- One of twelve coils in a servo motor. Four in series make a phase, at 4 A continuous and 12 A peak.
- The motor's torque per ampere sets 43 turns.
- Datum: middle of the tooth; x from the motor's axis, y from the tooth's centreline, z along the axis.
- Insulated tooth: flanks at y = ±3.25, walls at x = 24.75 and 33.15.
- Ends of the tooth: saddles 6.5 mm wide over their insulating films, with 1 mm corners, tops at z = ±26.1, between cheeks that reach z = ±31.
- The next coil is the same, turned by 30°. A 0.25 mm film stands midway, on a line at 15° to this tooth.
- Both ends rise through 1 mm slots in the cheek at z = 31 into a 1.6 mm board, to be soldered in 1.1 mm holes at (34.92, 3.68) and (34, -6.64).
- 720,000 a year.

The slot decides the wire. Nine staggered turns of 0.8 mm enamelled copper, 0.855 over the enamel, fill the 8.4 mm between the walls, including room for the turn that climbs. A 0.85 mm wire would need about 8.9 mm. At 4 A the copper carries 4 / 0.503 = 8 A/mm².

Forty-three turns make four layers of nine and one of seven. An eighth turn in the last layer would cross the line to the next coil. Along the flanks each layer lies in the grooves of the last, so layers build only 0.74 mm each. Over the ends the wires cross, and each layer takes 0.9 mm. The coil tops out at z = 30.6, under the cheeks.

An automatic winder lays it straight on the tooth. Start and finish both leave at the same end and stand 0.6 mm through the board for soldering. The enamel, polyesterimide under polyamide-imide, doesn't come off in solder. So a laser strips the last 1.6 + 0.6 = 2.2 mm of both ends all round, down to the 0.8 mm copper, after winding and before the board goes on. That is all that stands above the cheek; below it the enamel stays.

The part in build123d (millimetres):

```python
"""Coil."""

import math
from build123d import *

STACK_L = 45
TOOTH_W = 6
SLOT_OUT = 33.4
LINER_T = 0.25
LINER_PROUD = 2.5  # the liner laps the end cap so far: 2.75 of creepage from the wire to the core
END_CAP_H = 8.5
SADDLE_H = 2.6
SADDLE_R = 1
WIRE_D, WIRE_OD = 0.8, 0.855  # bare, and over the enamel
WIRE_PITCH = 0.86
NEST_PITCH, CROSS_PITCH = 0.74, 0.9  # from layer to layer: in the slot each lies in the grooves of the last, and over the tooth's ends it crosses them
CLIMB_ROOM = 0.12  # beside the turn that climbs to the next layer, at either wall of the slot
LAYERS = (9, 9, 9, 9, 7)
LEAD_BEND_R, LEAD_PROUD, FINISH_H, FINISH_AT = 1.1, 0.6, 6.5, 34
BOARD_T = 1.6
FLANK = TOOTH_W / 2 + LINER_T  # the first layer lies on the liner
SADDLE_FLAT = 2 * (FLANK - SADDLE_R)


def layer_side(layer):
    return FLANK + WIRE_PITCH / 2 + layer * NEST_PITCH


def coil_legs():
    """Where the wire runs along the tooth, down one flank and up the other, as (x, y, layer). Each leg lies half a pitch on from the one before;
    the layers run inward and outward in turn, and change at the +z end, where start and finish leave."""
    last, legs = 2 * LAYERS[0] - 1, []
    for layer, turns in enumerate(LAYERS):
        for k in range(2 * turns):
            place = last - k if layer % 2 else k
            room = CLIMB_ROOM * ((place > 0) + (place == last))
            legs.append((SLOT_OUT - LINER_T - (place + 1) * WIRE_PITCH / 2 - room, (-1) ** k * layer_side(layer), layer))
    return legs


LINER_HALF = STACK_L / 2 + LINER_PROUD
COIL_TIP = STACK_L / 2 + END_CAP_H + BOARD_T + LEAD_PROUD
BARE_L = BOARD_T + LEAD_PROUD  # stripped for soldering, in and above the board
COIL_START, COIL_END = (coil_legs()[0][0] + 2 * LEAD_BEND_R, coil_legs()[0][1]), (FINISH_AT, coil_legs()[-1][1])


def coil_crossings():
    """Where the wire crosses an end of the tooth: the legs that it comes from and goes to, and its height. The crossing that climbs a layer lies halfway between the two."""
    legs, first = coil_legs(), STACK_L / 2 + SADDLE_H + SADDLE_R + WIRE_PITCH / 2
    return [(up[:2], down[:2], (1 if k % 2 else -1) * (first + CROSS_PITCH * (up[2] + down[2]) / 2)) for k, (up, down) in enumerate(zip(legs, legs[1:]))]


def corner_radius(leg):
    return abs(leg[1]) - SADDLE_FLAT / 2


def wire_corner(start, end, into, out):
    """A quarter turn that also steps sideways, as two tangent arcs."""
    radius = (end - start).dot(into)
    reach = math.sqrt(radius ** 2 + (end - start).length ** 2 / 2) - radius
    first = TangentArc(start, (start + end + (into - out) * reach) / 2, tangent=into, mode=Mode.PRIVATE)
    return [first, TangentArc(first @ 1, end, tangent=first % 1, mode=Mode.PRIVATE)]


(x, y, _), r, finish = coil_legs()[0], LEAD_BEND_R, STACK_L / 2 + FINISH_H
with BuildPart() as coil:
    with BuildLine() as way:
        Line((*COIL_START, COIL_TIP), (*COIL_START, LINER_HALF + 2 * r))
        crank = TangentArc((*COIL_START, LINER_HALF + 2 * r), (x + r, y, LINER_HALF + r), tangent=(0, 0, -1))
        here = TangentArc(crank @ 1, (x, y, LINER_HALF), tangent=crank % 1) @ 1
        for leg, following, top in coil_crossings():
            rise, over = Vector(0, 0, top).normalized(), Vector(0, following[1]).normalized()
            middle = Vector((leg[0] + following[0]) / 2, 0, top)
            straight = Line(here, Vector(*leg, top) - rise * corner_radius(leg))
            flat = Line(middle - over * SADDLE_FLAT / 2, middle + over * SADDLE_FLAT / 2)
            here = Vector(*following, top) - rise * corner_radius(following)
            add(wire_corner(straight @ 1, flat @ 0, rise, over) + wire_corner(flat @ 1, here, over, -rise))
        FilletPolyline(here, (here.X, here.Y, finish), (*COIL_END, finish), (*COIL_END, COIL_TIP), radius=r)
    with BuildSketch(Plane((*COIL_START, COIL_TIP), z_dir=(0, 0, -1))):
        Circle(WIRE_OD / 2)
    sweep(path=way.wire())
    with BuildSketch(Plane.XY.offset(COIL_TIP - BARE_L)):  # the enamel that is stripped from both ends
        with Locations(COIL_START, COIL_END):
            Circle(WIRE_OD)
            Circle(WIRE_D / 2, mode=Mode.SUBTRACT)
    extrude(amount=BARE_L + 1, mode=Mode.SUBTRACT)

result = coil.part
```
